Below each shank of an exoskeleton a rocker tips 10 degrees each way against two sprung pistons, indoors; 200 a year serve both feet. In mm from the middle of the ankle axis: a 12 mm pin runs in two bushes, 14 outside and 12 long; the 20 mm shank bar comes down to 14 above, with a 5 mm cross pin at 24; rollers 28 across and 8 wide, each with a 1 mm shim, sit 30 fore and aft and 8 up, on eccentric axles whose 16 mm journals lie 31.8 out and take M5 screws; the housing's fork is 25.4 wide, and its deck, 14 below, can take stop loads from 43.5 to 50 fore and aft. The worst load is 1,000 N at the ball of the foot, 114 ahead, of which the springs carry 20 N m.

At the end of the swing, 114 − 20 = 94 N m must go into the deck. At a lever of 47 mm that is 2.0 kN. The rocker's toes are therefore cut at 10°, so that they lie flat there: 6.3 mm long and 15 mm wide in all, they see 21 MPa.

It is milled from 7075-T6 in five set-ups and hard anodised, since these lands strike metal. At 25 mm wide it clears the fork by 0.2 mm on each side. Slots of 10 mm take roller and shim, with the axle journals in one cheek and their M5 threads in the other.

The shank bar sits in a socket 44 mm deep. Below it, 7 mm of metal remains above the bushes; beside it the wall is only 2.5 mm, which the fork's width dictates. Front and rear are alike, so one piece turned round serves either foot.

The model, in CadQuery:

```python
"""Ankle rocker: origin in the middle of the ankle axis, x fore and aft, y up, z along the axis."""

from math import atan2, cos, radians, sin, tan
import cadquery as cq

ANKLE_SWING = 10
CAM_X = 30
CAM_Y = 8
CAM_D = 16
CAM_THROW = 1.8
ROCKER_W = 25
ROCKER_TOP = 58
ANKLE_DECK = -14
FORK_ROOT = 15.4
FORK_HALF = 5
ROCKER_FLOOR = 14
ROCKER_PIN = 24
ANKLE_LAND = (43.5, 50)


def corner(before, at, after):
    """A rounded corner: where its arc starts, its middle, its end."""
    p, r = cq.Vector(*at[:2]), at[2]
    a, b = (p - cq.Vector(*before[:2])).normalized(), (cq.Vector(*after[:2]) - p).normalized()
    turn = atan2(a.cross(b).z, a.dot(b))
    reach = r * tan(abs(turn) / 2)
    return p - a * reach, p + (b - a).normalized() * (r / cos(turn / 2) - r), p + b * reach


def outline(corners, z=0):
    """A closed wire at height z through corners (x, y, radius)."""
    wire = cq.Workplane("XY", origin=(0, 0, z))
    for k, c in enumerate(corners):
        start, middle, end = corner(corners[k - 1], c, corners[(k + 1) % len(corners)])
        wire = wire.lineTo(start.x, start.y) if k else wire.moveTo(start.x, start.y)
        if c[2]:
            wire = wire.threePointArc((middle.x, middle.y), (end.x, end.y))
    return wire.close()


def both(points):
    """Points (x, y, ...) of one side, and their mirror images in x."""
    return [*points, *((-p[0], *p[1:]) for p in reversed(points))]


def spun(points, angle):
    c, s = cos(radians(angle)), sin(radians(angle))
    return [(p[0] * c - p[1] * s, p[0] * s + p[1] * c, *p[2:]) for p in points]


CAM_SCREWS = both([(CAM_X + CAM_THROW, CAM_Y)])

half = ROCKER_W / 2
heel, toe = spun([(ANKLE_LAND[0] - 0.5, ANKLE_DECK, 6), (ANKLE_LAND[1] + 2, ANKLE_DECK, 2)], ANKLE_SWING)

# forks for the rollers
fork = (
    cq.Workplane("XY")
    .box(56 - FORK_ROOT, 50, 2 * FORK_HALF)
    .translate(((FORK_ROOT + 56) / 2, 5, 0))
)

# the cheeks with the M5 threads are lower
cheek = outline(
    [(FORK_ROOT, 30, 0), (FORK_ROOT, 14.5, 4.5), (38, 14.5, 7), (56, -2, 0), (56, 30, 0)], -half
).extrude(half)

rocker = (
    outline(
        both([
            (8, -11, 6), (14, heel[1], 6), heel, toe, (52, 1, 4), (42, 20, 11),
            (15, 20, 6), (15, ROCKER_TOP - 18, 20), (13, ROCKER_TOP, 1),
        ]),
        -half,
    )
    .extrude(ROCKER_W)
    .cut(fork)
    .cut(fork.mirror("YZ"))
    .cut(cheek)
    .cut(cheek.mirror("YZ"))
)

rocker = (
    rocker
    .faces(">Z").workplane(origin=(0, 0, 0)).pushPoints([(0, 0)])
    .cskHole(14, 14 + 2 * 0.4, 90)  # bush 12 x 14
    .faces(">Y").workplane(origin=(0, 0, 0)).pushPoints([(0, 0)])
    .cskHole(20, 20 + 2 * 0.5, 90, depth=ROCKER_TOP - ROCKER_FLOOR)
    .faces(">Z").workplane(origin=(0, 0, 0)).pushPoints([(0, ROCKER_PIN)])
    .hole(5)
    .faces(">Z").workplane(origin=(0, 0, 0)).pushPoints(CAM_SCREWS)
    .cskHole(CAM_D, CAM_D + 2 * 0.3, 90, depth=half)
    .faces(">Z").workplane(origin=(0, 0, 0)).pushPoints(CAM_SCREWS)
    .hole(5)
)

result = rocker
```
